Inside a robot's vertical unit two guide blocks run on one rail; this carriage joins them to a slide plate ahead of a fixed cover. From the rear face of the unit's web, block tops lie 36 mm ahead, the side walls (84 wide overall) end at 31, the cover, 80 wide, fills 54 to 57, and the plate's rear face is at 59. The blocks are centred 21.5 mm left of the unit's middle and 28 mm above and below the carriage's own, with M3 threads 20 apart in height and 25 across. The belt clamp, 36 ahead, has M3 threads 12 right, heights ±4.5. The slide plate takes M4 at ±45 across, heights 0 and ±37. Between rubber buffers, centred 40 ahead, 208 mm is free for a 100 mm stroke. Slide and tool load it with 86 N, 124 ahead; the belt lifts 19 ahead. 300 a year.

To reach the slide plate the carriage must leave the unit sideways, between wall and cover, then turn forward. That gives a U: an 8 mm plate from 36 to 44 mm ahead, and two cheeks from there to 59 mm. The plate clears the side walls by 5 mm and the cover by 10. The cheeks pass the cover's edges with 1 mm each side.

Overall it is 100 mm wide and 100 long. The length leaves 108 mm between the buffers, enough for the stroke, and the buffers strike the plate's edge.

The overhang loads the blocks with 86 × (124 − 19) / 56 = 161 N at top and bottom, so eight M3 screws have little to do. Their heads are sunk 3 mm. The cheeks are 9 mm thick, which leaves 2 mm of metal beside the M4 threads.

Block seats and plate seats must be parallel, so I mill it from a 6061 block, facing opposite sides.

CAD program (CadQuery, mm):

```python
"""Z carriage. Passes through the slots in the Z unit's sides; its cheeks reach round the cover.

The origin lies on the rear face of the unit's web, at the carriage's mid-height and 8.5 right of the unit's middle; x points down, y right and z ahead.
"""

import cadquery as cq

PITCH = {3: 0.5, 4: 0.7, 5: 0.8, 6: 1}
CLEAR = {3: 3.4, 4: 4.5, 5: 5.5, 6: 6.6}
SINK = {3: 6.2, 4: 7.5, 5: 9.5, 6: 11}
DECK_OF_BLOCKS = 36
CARRIAGE_T = 8
CLAMP_SCREW_X = 4.5
CLAMP_SCREW_Y = 3.5
GUIDES = {15: dict(bx=20, by=25)}  # miniature guides: holes along and across
Z_OFFSET = 8.5
Z_CARRIAGE, Z_CHEEK_T, Z_CHEEK_TOP = 100, 9, 59
SLIDE_SCREW_X = 45
SLIDE_PITCH = 37
AXES = {"Z": dict(guide=15, rails=(-30,), blocks=28, clamp=0)}
SIDES = (-1, 1)


def grid(a, b):
    return [(i * a / 2, j * b / 2) for i in SIDES for j in SIDES]


def tap(body, z, places, m, depth):
    """ISO metric thread; a blind one is drilled three pitches deeper."""
    plane = cq.Plane.XY(origin=(0, 0, z))
    body = body.copyWorkplane(cq.Workplane(plane)).pushPoints(places).hole(m, depth)
    return body.copyWorkplane(cq.Workplane(plane)).pushPoints(places).hole(m - PITCH[m], depth + 3 * PITCH[m])


def block_screws(axis):
    """Along x from the carriage's middle, across from the origin."""
    a, g = AXES[axis], GUIDES[AXES[axis]["guide"]]
    return [(s * a["blocks"] + x, rail + y) for rail in a["rails"] for s in SIDES for x, y in grid(g["bx"], g["by"])]


def carriage_holes(axis):
    return [*block_screws(axis), *[(AXES[axis]["clamp"] + s * CLAMP_SCREW_X, CLAMP_SCREW_Y) for s in SIDES]]


top = DECK_OF_BLOCKS + CARRIAGE_T
carriage = (
    cq.Workplane("XY", origin=(0, -Z_OFFSET, DECK_OF_BLOCKS))
    .box(Z_CARRIAGE, Z_CARRIAGE, Z_CHEEK_TOP - DECK_OF_BLOCKS, centered=(True, True, False))
    .cut(
        cq.Workplane("XY", origin=(0, -Z_OFFSET, top))
        .box(Z_CARRIAGE, Z_CARRIAGE - 2 * Z_CHEEK_T, Z_CHEEK_TOP - top, centered=(True, True, False))
    )
    .copyWorkplane(cq.Workplane("XY", origin=(0, 0, top)))
    .pushPoints(carriage_holes("Z"))
    .cboreHole(CLEAR[3], SINK[3], 3, CARRIAGE_T)
)
carriage = tap(carriage, Z_CHEEK_TOP, [(k * SLIDE_PITCH, s * SLIDE_SCREW_X - Z_OFFSET) for k in (-1, 0, 1) for s in SIDES], 4, 10)

result = carriage
```
